Design the left arm of a toy skier. It turns endlessly with a driven shaft and holds a ski pole. Datum: shaft axis, z outward from the figure's centre plane, x from shoulder to elbow.

- Shaft end: 6.2 mm round with flats 5 mm apart, their normal 32.5° from x. Split barbs, 6.8 mm across, catch at z 20; the tip is at z 22. The shaft's 6.8 mm shoulder ends at z 11.7.
- Housing collar round it: bore 10 down to the housing's wall at z 11.5, outside 13.4, top at z 17.5.
- Pole: 4.3 mm shank parallel to x, at y -42.4, z 32. Its four 8 mm collars are 1.4 thick at 6.5 mm pitch, centred on x 33.6. It snaps in by hand and can be shifted along.
- Torso parts stand up to z 20.2 from 20 mm off the axis outward, and up to z 16 between there and the collar.
- Stay within z 45.
- Torque up to 0.085 N m.
- The child pushes the arm on and pulls it off.
- 60,000 a year.

One ABS moulding does the whole job, with the elbow fixed at a right angle.

At the shoulder a 9.6 mm sleeve turns inside the collar. Its keyed passage narrows to 0.1 mm of play on the shaft's flats, and its floor at z 19.9 is what the barbs catch on. The 17.2 mm hub starts 0.5 mm clear of the collar.

The torso parts decide the upper arm's shape. It ramps outward so that its underside is at z 27 from 21.6 mm off the axis, then meets the elbow at 33.6 mm. Two gussets stiffen the ramp. Hub, arm and elbow are cored from the inner side to walls of 1.3 to 1.5 mm.

Three fingers 4.2 mm wide stand in the three bays between the pole's collars, two outside the shank and one inside. Each has a 0.3 mm ramped barb, so the pole snaps in and can be moved.

The model, in CadQuery:

```python
"""Arm left."""

import math
import cadquery as cq

WALL = 1.5
RIB = 1.0
DRAFT = 1.0
PIN_DRAFT = 0.6
COVE, RIB_COVE = 0.6, 0.4  # radii of the inside corners between walls, and at the roots of posts and ribs
CATCH_PLAY = 0.1
CASE_HALF = 11.5
KEY_ANGLE = 32.5
HUB_D, HUB_FROM, HUB_TOP, HUB_BORE, SLEEVE_D = 17.2, 18, 29.6, 8.6, 9.7
UPPER_ARM, UPPER_WIDE, ARM_WALL = 33.6, 10.6, 1.3
RAMP_TOP = [(12, 22.6), (20, 32.8)]
RAMP_UNDER = [(14.6, HUB_FROM), (21.6, 27)]
UPPER_FROM, UPPER_TO = 6, 28  # the channel ends inside the walls of hub and elbow
GUSSET_Y, GUSSET_TO, GUSSET_TOP, HUB_RIBS = 2.3, 16.6, 27.6, 4
ELBOW_D, ELBOW_FROM, ELBOW_RIM, ELBOW_BOSS_D, ELBOW_FACE_D, ELBOW_TOP, ELBOW_BORE, ELBOW_FLOOR = 19.2, 27, 35.6, 15.2, 11.2, 39.5, 7.4, 30.5
FOREARM = [(4.3, -7, 0), (4.3, -11.6, 1), (6.1, -13, 1), (6.1, -24.5, 0)]  # one side
FOREARM_TOP, WRIST = 34.6, [(-19.5, ELBOW_FROM), (-21.5, 30)]
HAND_Z, PALM_WIDE, PALM_FROM, PALM_TO, PALM_CORNER = 32, 21.4, -23.6, -34.8, 5
PALM_RIM = {1: 3.6, -1: 3}  # to the outer and the inner side
FINGER_WIDE, FINGER_ROOT, FINGER_TIP, FINGER_OUT, FINGER_BARB, FINGER_STOP, FINGER_SQUEEZE = 4.2, -31.4, -48, 5.3, 0.3, 1.2, 0.03
POLE_Y = -42.4
POLE_D = 4.3
RING_PITCH = 6.5
KEY_PLAY = 0.1
SHAFT_FLATS = 5
STUB_D = 6.2
STUB_CATCH = 20


def outline(corners, inset=0):
    """A polygon with rounded corners, moved in by inset."""
    points = [corner[:2] for corner in corners]
    clockwise = sum((b[0] - a[0]) * (b[1] + a[1]) for a, b in zip(points, points[1:] + points[:1])) > 0
    points = [cq.Vector(x, y, 0) for x, y in (points[::-1] if clockwise else points)]
    face = cq.Face.makeFromWires(cq.Wire.makePolygon(points, close=True))
    for x, y, *radius in corners:
        if any(radius):
            corner = min(face.Vertices(), key=lambda v: (v.Center() - cq.Vector(x, y, 0)).Length)
            face = face.fillet2D(radius[0], [corner])
    if inset:
        face = cq.Face.makeFromWires(face.outerWire().offset2D(-inset, "intersection")[0])
    return face


def span(x0, x1, y0, y1, radius=0):
    return outline([(x0, y0, radius), (x1, y0, radius), (x1, y1, radius), (x0, y1, radius)])


def pad(sketch, z0, z1, edge=0, taper=DRAFT, plane=cq.Plane.named("XY")):
    """The sketch drawn from z0 to z1, narrowing by its draft, with the far edge rounded."""
    face = sketch.moved(cq.Location((0, 0, z0)))
    part = cq.Workplane(obj=cq.Solid.extrudeLinear(face, cq.Vector(0, 0, abs(z1 - z0)), taper=taper).clean())
    if edge:
        part = part.faces(">Z").edges().fillet(edge)
    if z1 < z0:
        part = part.mirror("XY", (0, 0, z0))
    return cq.Workplane(obj=part.val().moved(cq.Location(plane)))


def across(sketch, plane, start, end):
    """A side profile drawn straight through, along the plane's normal."""
    return pad(sketch, start, end, taper=0, plane=plane)


def double_d(d, flats, z0, z1, angle=0):
    """A round core with two flats, narrowing from z0 to z1."""
    flat = pad(span(-flats / 2, flats / 2, -(d + 1) / 2, (d + 1) / 2), z0, z1, taper=PIN_DRAFT)
    core = cq.Workplane("XY", origin=(0, 0, z0)).circle(d / 2).extrude(z1 - z0, taper=PIN_DRAFT)
    return core.intersect(flat.rotate((0, 0, 0), (0, 0, 1), angle))


def turned(profile, at=(0, 0)):
    """Corners (radius, z, rounding) revolved about the upright through at."""
    face = outline(profile).moved(cq.Location(ALONG_ARM))
    solid = cq.Solid.revolve(face, 360.0, cq.Vector(0, 0, 0), cq.Vector(0, 0, 1))
    return cq.Workplane(obj=solid).translate((*at, 0))


def stud(at, d, tip, root, taper=PIN_DRAFT, lead=0, edge=0, cove=0):
    """A round post or core pin, d across at its tip and wider toward its root. lead chamfers the tip; a negative one flares the root.
    edge rounds the tip, and cove blends the root into the wall that it stands on."""
    way, r = math.copysign(1, root - tip), d / 2
    wide = r + abs(root - tip) * math.tan(math.radians(taper))
    start = [(r - lead, tip), (r, tip + way * lead)] if lead > 0 else [(r, tip, edge)]
    end = [(wide, root + way * lead), (wide - lead, root)] if lead < 0 else [(wide, root, cove)]
    foot = [(wide + cove + 0.05, root), (wide, root + way * cove)] if cove else []
    return turned([(0, tip), *start, *end, *foot, (0, root + way * cove)], at)


def coved(room, radius=COVE):
    """A hollow with all its edges rounded, but for those of its mouth, which lies lowest."""
    return room.edges("not <Z").fillet(radius)


ALONG_ARM = cq.Plane.named("XZ")  # sketches in x and z
ALONG_FOREARM = cq.Plane.named("YZ", (UPPER_ARM, 0, 0))  # sketches in y and z
FINGERS = [(-RING_PITCH, 1), (0, -1), (RING_PITCH, 1)]  # place across the palm, side of the pole


def forearm_outline(inset=0):
    return outline(FOREARM + [(-x, y, r) for x, y, r in reversed(FOREARM)], inset).moved(cq.Location((UPPER_ARM, 0, 0)))


def palm_outline(inset=0, end=PALM_TO):
    half = PALM_WIDE / 2
    corners = [(-half, end, 2), (half, end, 2), (half, PALM_FROM, PALM_CORNER), (-half, PALM_FROM, PALM_CORNER)]
    return outline(corners, inset).moved(cq.Location((UPPER_ARM, 0, 0)))


def finger(x, side):
    """One finger on its plinth, with a seat for the pole between a barb with a lead-in and a stop. The barb is a ramp: the pole is moved to other collars by hand."""
    seat, mouth = POLE_D / 2, POLE_D / 2 - FINGER_BARB
    back = [(FINGER_ROOT + 0.6, -1), (FINGER_ROOT - 1.2, FINGER_OUT, 2), (POLE_Y - 0.5, FINGER_OUT, 8), (FINGER_TIP, FINGER_OUT - 0.8, 1), (FINGER_TIP, -1)]
    under = [(FINGER_TIP - 1, seat + 0.9), (POLE_Y - 2.6, mouth), (POLE_Y, mouth), (POLE_Y + 1, FINGER_STOP), (POLE_Y + 2.6, FINGER_STOP), (POLE_Y + 3.6, seat + 0.2),
             (PALM_TO - 1.6, seat + 0.2, 1), (PALM_TO + 0.4, 0), (FINGER_ROOT + 2, 0), (FINGER_ROOT + 2, -2), (FINGER_TIP - 1, -2)]
    back, under = (outline([(y, HAND_Z + side * z, *r) for y, z, *r in corners]) for corners in (back, under))
    pole = (
        cq.Workplane("YZ", origin=(UPPER_ARM + x, POLE_Y, HAND_Z))
        .circle(seat - FINGER_SQUEEZE)
        .extrude(FINGER_WIDE, both=True)
    )
    plinth = span(UPPER_ARM + x - 2.9, UPPER_ARM + x + 2.9, PALM_TO + 0.1, FINGER_ROOT + 1.2, 0.9)
    return (
        pad(back, x, x + FINGER_WIDE / 2, 0.7, 0, ALONG_FOREARM)
        .union(pad(back, x, x - FINGER_WIDE / 2, 0.7, 0, ALONG_FOREARM))
        .cut(across(under, ALONG_FOREARM, x - FINGER_WIDE, x + FINGER_WIDE))
        .cut(pole)
        .cut(finger_groove(x, side))
        .union(pad(plinth, HAND_Z, HAND_Z + side * 2.2, 0.4))
    )


def finger_groove(x, side):
    return pad(span(UPPER_ARM + x - 0.8, UPPER_ARM + x + 0.8, FINGER_TIP + 2.2, PALM_TO - 0.6, COVE + 0.1), HAND_Z, HAND_Z + side * (FINGER_OUT - 1.6), COVE)


def arm_hollows():
    """What is cored out of the arm from its inner side: the hub between its ribs, the elbow and the two channels between."""
    hub, elbow, tube, boss = HUB_D / 2 - ARM_WALL, ELBOW_D / 2 - ARM_WALL, HUB_BORE / 2 + 1.2, ELBOW_BORE / 2 + 1.2
    (x0, z0), (x1, z1) = RAMP_TOP
    under = outline([(UPPER_FROM, HUB_FROM - 1), (UPPER_FROM, z0 - ARM_WALL), (x0 + 0.6, z0 - ARM_WALL, 1), (x1 + 0.6, z1 - ARM_WALL, 1),
                     (UPPER_TO, z1 - ARM_WALL), (UPPER_TO, HUB_FROM - 1)])
    elbow_wall = stud((UPPER_ARM, 0), ELBOW_D, HUB_FROM - 2, ELBOW_TOP)
    upper = (
        pad(span(UPPER_FROM, UPPER_TO, -UPPER_WIDE / 2 + ARM_WALL, UPPER_WIDE / 2 - ARM_WALL), HUB_FROM - 1, z1)
        .intersect(across(under, ALONG_ARM, -UPPER_WIDE, UPPER_WIDE))
        .cut(stud((0, 0), HUB_D, HUB_FROM - 2, HUB_TOP).rotate((0, 0, 0), (0, 0, 1), 180))
        .cut(elbow_wall)
    )
    fore = (
        pad(forearm_outline(ARM_WALL), ELBOW_FROM - 1, FOREARM_TOP - ARM_WALL)
        .cut(elbow_wall)
        .cut(pad(palm_outline(-0.2), FOREARM_TOP, HUB_FROM - 2))
    )
    rib = pad(span(tube - 1, hub + 1, -RIB / 2, RIB / 2), HUB_TOP - 1, HUB_FROM - 1, taper=PIN_DRAFT)
    pockets = turned([(tube, HUB_FROM - 1), (hub, HUB_FROM - 1), (hub - 0.2, HUB_TOP - WALL), (tube + 0.2, HUB_TOP - WALL)])
    for i in range(HUB_RIBS):
        pockets = pockets.cut(rib.rotate((0, 0, 0), (0, 0, 1), 45 + i * 360 / HUB_RIBS))
    return (
        coved(upper)
        .union(coved(fore))
        .union(coved(pockets))
        .union(turned([(0, ELBOW_FROM - 1), (elbow, ELBOW_FROM - 1), (elbow - 0.15, ELBOW_RIM - WALL, COVE), (boss + 1.5, ELBOW_RIM - WALL, COVE), (boss + 1.3, ELBOW_RIM + 1, COVE - 0.1),
                       (boss + 0.1, ELBOW_RIM + 1, COVE - 0.1), (boss, ELBOW_FLOOR - ARM_WALL, 1), (0, ELBOW_FLOOR - ARM_WALL)], (UPPER_ARM, 0)))
    )


def make_arm_left():
    (x0, z0), (x1, z1) = RAMP_TOP
    hub, elbow, boss = HUB_D / 2, ELBOW_D / 2, ELBOW_BOSS_D / 2
    # upper arm: a channel that ramps outward, with two gussets
    flank = outline([(UPPER_FROM, HUB_FROM - 2), (UPPER_TO, HUB_FROM - 2), (UPPER_TO, z1), (x1, z1, 2), (x0, z0, 1), (UPPER_FROM, z0)])
    ramp = outline([(RAMP_UNDER[0][0], 0), *RAMP_UNDER, (UPPER_ARM, ELBOW_FROM), (UPPER_ARM, 0)])
    part = (
        pad(flank, 0, UPPER_WIDE / 2, 1, 0, ALONG_ARM)
        .union(pad(flank, 0, -UPPER_WIDE / 2, 1, 0, ALONG_ARM))
        .cut(across(ramp, ALONG_ARM, -UPPER_WIDE, UPPER_WIDE))
        .intersect(pad(span(0, UPPER_ARM, -UPPER_WIDE / 2, UPPER_WIDE / 2), HUB_FROM, z1 + 1))
    )
    for y in (-GUSSET_Y, GUSSET_Y):
        part = part.union(pad(span(UPPER_FROM + 1, GUSSET_TO, y - 0.6, y + 0.6), z0 - 0.5, GUSSET_TOP))
    # forearm, cut back at the wrist
    wrist = outline([*WRIST, (PALM_FROM - 2, WRIST[1][1]), (PALM_FROM - 2, ELBOW_FROM - 1), (WRIST[0][0], ELBOW_FROM - 1)])
    part = part.union(pad(forearm_outline(), ELBOW_FROM, FOREARM_TOP, 0.6)).cut(across(wrist, ALONG_FOREARM, -8, 8))
    # shoulder hub and elbow boss
    part = part.union(turned([(0, HUB_FROM), (hub, HUB_FROM), (hub - 0.2, HUB_TOP - 0.9, 0.5), (hub - 1.1, HUB_TOP, 0.5), (0, HUB_TOP)]))
    part = part.union(turned([(0, ELBOW_FROM), (elbow, ELBOW_FROM), (elbow - 0.15, ELBOW_RIM, 1), (boss, ELBOW_RIM), (boss - 0.1, ELBOW_RIM + 1.8, 0.6),
                              (ELBOW_FACE_D / 2, ELBOW_TOP, 0.6), (0, ELBOW_TOP)], (UPPER_ARM, 0)))
    # palm: a tray to each side of a middle web
    for side in (1, -1):
        part = part.union(pad(palm_outline(), HAND_Z, HAND_Z + side * PALM_RIM[side], 0.7))
        part = part.cut(pad(palm_outline(ARM_WALL + 0.1, PALM_TO - 5), HAND_Z + side * (PALM_RIM[side] + 0.1), HAND_Z + side * WALL / 2, 0.4))
    part = part.cut(arm_hollows())
    for x, side in FINGERS:
        part = part.union(finger(x, side))
    # the sleeve keys on the shaft's flats, and the barbs' ramps catch on the floor of the bore; a firm pull takes the arm off again
    return (
        part.union(stud((0, 0), SLEEVE_D - 0.15, CASE_HALF + 0.3, HUB_FROM, lead=0.4, cove=RIB_COVE))
        .cut(stud((0, 0), HUB_BORE - 0.3, STUB_CATCH - CATCH_PLAY, HUB_TOP, lead=-0.3, edge=RIB_COVE))
        .cut(double_d(STUB_D + 0.18, SHAFT_FLATS + 0.18 + KEY_PLAY, CASE_HALF, STUB_CATCH, KEY_ANGLE))
        .cut(turned([(0, CASE_HALF), (STUB_D / 2 + 0.7, CASE_HALF), (SHAFT_FLATS / 2 - 0.1, CASE_HALF + 1.4), (0, CASE_HALF + 1.4)]))
        .cut(stud((UPPER_ARM, 0), ELBOW_BORE - 0.2, ELBOW_FLOOR, ELBOW_TOP, lead=-0.3, edge=COVE))
    )


result = make_arm_left()
```
